Three servo motors at the back of a robot's forearm drive three shafts, one inside another, and one part must carry the motors and close the gear chamber. From the shafts' common axis, the motors stand at 114 mm radius, at 180°, 52° and −52°. Each has a 174 mm square flange, a 114.3 mm pilot and four M12 screws on a 141.4 mm square. The innermost shaft ends in a 55 × 13 mm bearing that needs support but must float endways. The forearm's flat rear face has a 330 mm opening, M10 threads at (215, ±50), (185, ±140), (−60, ±176), (−170, ±140) and (−218, ±50), and 12 mm dowel holes at (110, −172) and (−125, 160). Grease must get in, and air out. The yearly number is 100.

With three gear centres and a bearing in one part, everything is bored from one plate: S235, flame-cut from 35 mm stock to 470 × 388 mm with 90 mm corners, then milled on both faces to 30 mm, since rolled faces are too rough and uneven for the O-rings and the gears. Two dowel holes bring the whole pattern onto the forearm's axis.

The bearing seat is in the underside, 15 mm deep for a 13 mm bearing and 0.01 mm over size, so the outer ring can float. That has a cost. One thread from each of the two motors at ±52° comes down only 19 mm from the axis and breaks into the seat. Those two screws must stop after 12 mm of thread, and need sealing.

An O-ring groove of 347 mm inside diameter surrounds the opening. It only just clears the three motor pilots, with about 2 mm of land at each, so the groove can't be smaller. Ten M10 screws outside it hold the plate down. Two M10 threads at (−65, ±125) open into the chamber for grease and air.

The model, in FreeCAD:

```python
"""Wrist motor plate."""

import math
import FreeCAD as App
import Part
from FreeCAD import Vector

PITCH = {3: 0.5, 4: 0.7, 5: 0.8, 6: 1, 8: 1.25, 10: 1.5, 12: 1.75, 14: 2, 16: 2, 20: 2.5, 24: 3, 36: 4}
CLEAR = {3: 3.4, 4: 4.5, 5: 5.5, 6: 6.6, 8: 9, 10: 11, 12: 13.5, 14: 15.5, 16: 17.5, 20: 22}
LEAD_IN = 1
BEARING_FIT = 0.01  # on the diameter: the middle of H6, in which the outer ring can slide
DOWEL = (12, 40)
GROOVE = (4.3, 2.3)
MOTOR_PILOT = 114.3
MOTOR_HOLES = 141.4
MODULE = 3
PINION = 24
WHEEL = 52
MESH = MODULE * (PINION + WHEEL) / 2
MOTOR_PLATE = 30
BEARING_6006 = (30, 55, 13)
REAR_PLATE = (388, 470, 90)
REAR_SEAL = 347
REAR_PLATE_HOLES = [(x, y) for x, w in ((215, 50), (185, 140), (-60, 176), (-170, 140), (-218, 50)) for y in (-w, w)]
WRIST_MOTOR_ANGLES = {"J4": 180, "J5": 52, "J6": -52}  # round the forearm from its top
REAR_DOWELS = [(110, -172), (-125, 160)]


def polar(radius, degrees):
    return radius * math.cos(math.radians(degrees)), radius * math.sin(math.radians(degrees))


def corners(x, y=None):
    return [(sx * x / 2, sy * (y or x) / 2) for sx in (-1, 1) for sy in (-1, 1)]


def spots(tool, points, z=0):
    return [tool.translated(Vector(x, y, z)) for x, y in points]


def seat(d, depth):
    """A bore below z = 0 with a lead-in."""
    bore = Part.makeCylinder(d / 2, depth - LEAD_IN, Vector(0, 0, -depth))
    return bore.fuse(Part.makeCone(d / 2, d / 2 + LEAD_IN, LEAD_IN, Vector(0, 0, -LEAD_IN)))


def drilled(d, depth):
    return Part.makeCylinder(d / 2, depth, Vector(0, 0, -depth))


def tapped(d, depth):
    """A blind thread below z = 0, with its core hole three pitches deeper."""
    core, floor = (d - PITCH[d]) / 2, -depth - 3 * PITCH[d]
    thread = drilled(d, depth)
    hole = Part.makeCylinder(core, 3 * PITCH[d], Vector(0, 0, floor))
    tip = Part.makeCone(0, core, 0.6 * core, Vector(0, 0, floor - 0.6 * core))
    return thread.multiFuse([hole, tip])


def slab(x, y, z0, z1, r):
    """A rectangle with round corners from z0 to z1."""
    box = Part.makeBox(x, y, z1 - z0, Vector(-x / 2, -y / 2, z0))
    upright = [e for e in box.Edges if e.BoundBox.ZLength > (z1 - z0) / 2]
    return box.makeFillet(r, upright)


def face_groove(bore):
    outer = Part.makeCylinder(bore / 2 + GROOVE[0], GROOVE[1])
    return outer.cut(Part.makeCylinder(bore / 2, GROOVE[1]))


WRIST_MOTORS = {axis: polar(MESH, angle) for axis, angle in WRIST_MOTOR_ANGLES.items()}

plate = slab(REAR_PLATE[1], REAR_PLATE[0], 0, MOTOR_PLATE, REAR_PLATE[2])

cuts = spots(seat(MOTOR_PILOT, MOTOR_PLATE), WRIST_MOTORS.values(), MOTOR_PLATE)
motor_holes = [(x + u, y + v) for x, y in WRIST_MOTORS.values() for u, v in corners(MOTOR_HOLES)]
cuts += spots(tapped(12, 20), motor_holes, MOTOR_PLATE)
bearing_seat = seat(BEARING_6006[1] + BEARING_FIT, BEARING_6006[2] + 2)  # the bearing floats
cuts.append(bearing_seat.rotated(Vector(0, 0, 0), Vector(1, 0, 0), 180))
cuts += spots(drilled(DOWEL[0], MOTOR_PLATE), REAR_DOWELS, MOTOR_PLATE)
cuts.append(face_groove(REAR_SEAL))
cuts += spots(drilled(CLEAR[10], MOTOR_PLATE), REAR_PLATE_HOLES, MOTOR_PLATE)
cuts += spots(drilled(10, MOTOR_PLATE), [(-65, -125), (-65, 125)], MOTOR_PLATE)

result = plate.cut(cuts).removeSplitter()
Part.show(result)
```
